- Carries torque from a gear motor in a dry box, through a seal, to a pinion in pool water.
- Datum: the motor's face; distances run outward along the axis.
- Motor shaft: 8 mm, 20 mm long, with a flat 3 mm from the axis. A wall covers the face up to 5.5 mm; screw heads on it leave 22 mm free round the shaft.
- Bearing: 15 x 24 x 5 mm, from 22 to 27 mm. It is fitted from the outer end.
- Lip seal: for a 12 mm shaft, from 28.5 to 35.5 mm.
- Pinion: 8 mm square hole, from 36.7 to 53.7 mm, held by an M4 screw and washer.
- Torque: 3.0 N m at 60 rpm, 4.85 N m at peak. The teeth then push sideways with 215 N at 48.5 mm.
- Chlorinated or salt water outside the seal, for 750 h.
- 40,000 a year.

The bearing has to pass over the seal's track without scratching it, so the diameters fall outward: an 18 mm collar, a 15 mm seat, a 12 mm track, then the square. All are round about one axis, so the shaft is turned from stainless 316 bar. The square is milled; seat and track are ground.

The collar has a bore of 8.03 mm that stops on the motor shaft's end and so sets the position. An M5 set screw at 14.5 mm bears on the flat, with about 5 mm of thread. This joint is the first to test at peak torque.

The 8 mm square is the weakest section in torsion: 4,850 / (0.208 x 8³) = 46 MPa at peak. Bending at the square's inner end is 215 x 11.8 = 2,540 N mm, or 41 MPa across its corners. Both are low for 316.

The outer end is tapped M4, 10 mm deep, for the pinion's screw.

The part in CadQuery (millimetres):

```python
"""Drive shaft, drawn along Z with its outer end up; the motor's face, the brief's datum, lies at z = 124.5. The bearing passes clear over the ground track of the lip seal, and is pressed on before the shaft is fitted."""

import cadquery as cq

GEARMOTOR_X = 124.5
MOTOR_SHAFT_D = 8
SHAFT_FROM, BEARING_X, SEAL_X, SHAFT_STEP, SHAFT_END = 131, 146.5, 153, 161.2, 178
BEARING_BORE = 15
SHAFT_COLLAR, SHAFT_SHOULDER, SHAFT_D, SHAFT_TIP, SHAFT_FLAT = 18, (17, 1), 12, 11, 4  # the tip is a square of 8
MOTOR_SHAFT_L, SOCKET_BORE = 20, MOTOR_SHAFT_D + 0.03
SHAFT_SOCKET = GEARMOTOR_X + MOTOR_SHAFT_L - SHAFT_FROM  # its floor stops on the motor shaft's end
SET_SCREW_X = 139
SET_SCREW_D = 5


def turned(profile):
    """A half section (r, z) revolved about Z."""
    return cq.Workplane("XZ").polyline(profile).close().revolve(360, (0, 0, 0), (0, 1, 0))


M4_HOLE = ((4, 10), (3.3, 13))  # thread and tapping drill, with their depths

shoulder_d, shoulder_l = SHAFT_SHOULDER
collar, seat, track, tip = SHAFT_COLLAR / 2, BEARING_BORE / 2, SHAFT_D / 2, SHAFT_TIP / 2
shaft = turned([
    (0, SHAFT_FROM), (collar, SHAFT_FROM), (collar, BEARING_X - shoulder_l), (shoulder_d / 2, BEARING_X - shoulder_l), (shoulder_d / 2, BEARING_X),
    (seat, BEARING_X), (seat, SEAL_X - 1.2), (seat - 0.25, SEAL_X - 0.5), (track, SEAL_X - 0.5), (track, SHAFT_STEP - 1.3), (tip, SHAFT_STEP),
    (tip, SHAFT_END - 0.5), (tip - 0.5, SHAFT_END), (0, SHAFT_END),
])

flats = (
    cq.Workplane("XY", origin=(0, 0, SHAFT_STEP))
    .rect(SHAFT_COLLAR, SHAFT_COLLAR)
    .rect(2 * SHAFT_FLAT, 2 * SHAFT_FLAT)
    .extrude(SHAFT_END - SHAFT_STEP)
)
socket = SOCKET_BORE / 2
motor_socket = turned([
    (0, SHAFT_FROM), (socket + 0.3, SHAFT_FROM), (socket, SHAFT_FROM + 0.3),
    (socket, SHAFT_FROM + SHAFT_SOCKET), (0, SHAFT_FROM + SHAFT_SOCKET),
])
set_screw = cq.Workplane("YZ", origin=(0, 0, SET_SCREW_X)).circle(SET_SCREW_D / 2).extrude(10)

(thread_d, thread_depth), (drill_d, drill_depth) = M4_HOLE
result = (
    shaft.cut(flats)
    .cut(motor_socket)
    .cut(set_screw)
    .faces(">Z").workplane(origin=(0, 0, SHAFT_END))
    .cboreHole(drill_d, thread_d, thread_depth, drill_depth)
)
```
